- Insulates the front end turns of a servo motor's winding from its aluminium housing, and serves as the mould for the resin that fills them.
- Datum: the stator stack's front face, on which it stands.
- End turns: 44 mm outside, 30 mm inside, 9 mm long.
- The housing's bore is 46 mm, and steps inward 10.5 mm from the datum.
- A 28 mm rotor turns in the stator's 28.8 mm bore. A mandrel fills that bore while the resin is poured.
- Test voltage 1.8 kV; the housing reaches about 100 °C.
- 400 a year.

Only 1 mm lies between the end turns and the housing on each side. Resin alone could leave a bubble or a touching wire there, so a solid wall has to keep the distance.

The cup is 45.8 mm outside and 44.2 mm inside. That gives a 0.8 mm wall, which sees 1.8 / 0.8 = 2.3 kV per mm in the test, with 0.1 mm of play on either side. The floor is 1 mm thick, and at 10 mm overall the cup stops 0.5 mm before the housing's step. Its opening is 28.8 mm like the stator's, so one mandrel seals both and the rotor keeps its gap.

Turning it from phenolic laminate tube needs no mould. The laminate's heat limit lies not far above the housing's 100 °C, so the winding's hottest spot must be measured.

CAD program (CadQuery, mm):

```python
"""Winding cup. Solid insulation between the front end turns and the housing."""

import cadquery as cq

STATOR_D = 48
STATOR_BORE = 28.8
END_TURNS = 9
END_TURNS_D = 44
CUP_FLOOR = 1
CUP_PLAY = 0.2

CUP_L = END_TURNS + CUP_FLOOR
CUP_ROOM = [
    ((END_TURNS_D + CUP_PLAY) / 2, 0),
    ((END_TURNS_D + CUP_PLAY) / 2, END_TURNS),
    (STATOR_BORE / 2, END_TURNS),
    (STATOR_BORE / 2, CUP_L),
]
WINDING_CUP_D = STATOR_D - 2.2

cup = (
    cq.Workplane("XZ")
    .polyline([*CUP_ROOM, (WINDING_CUP_D / 2, CUP_L), (WINDING_CUP_D / 2, 0)])
    .close()
    .revolve(360, (0, 0, 0), (0, 1, 0))
)

result = cup
```
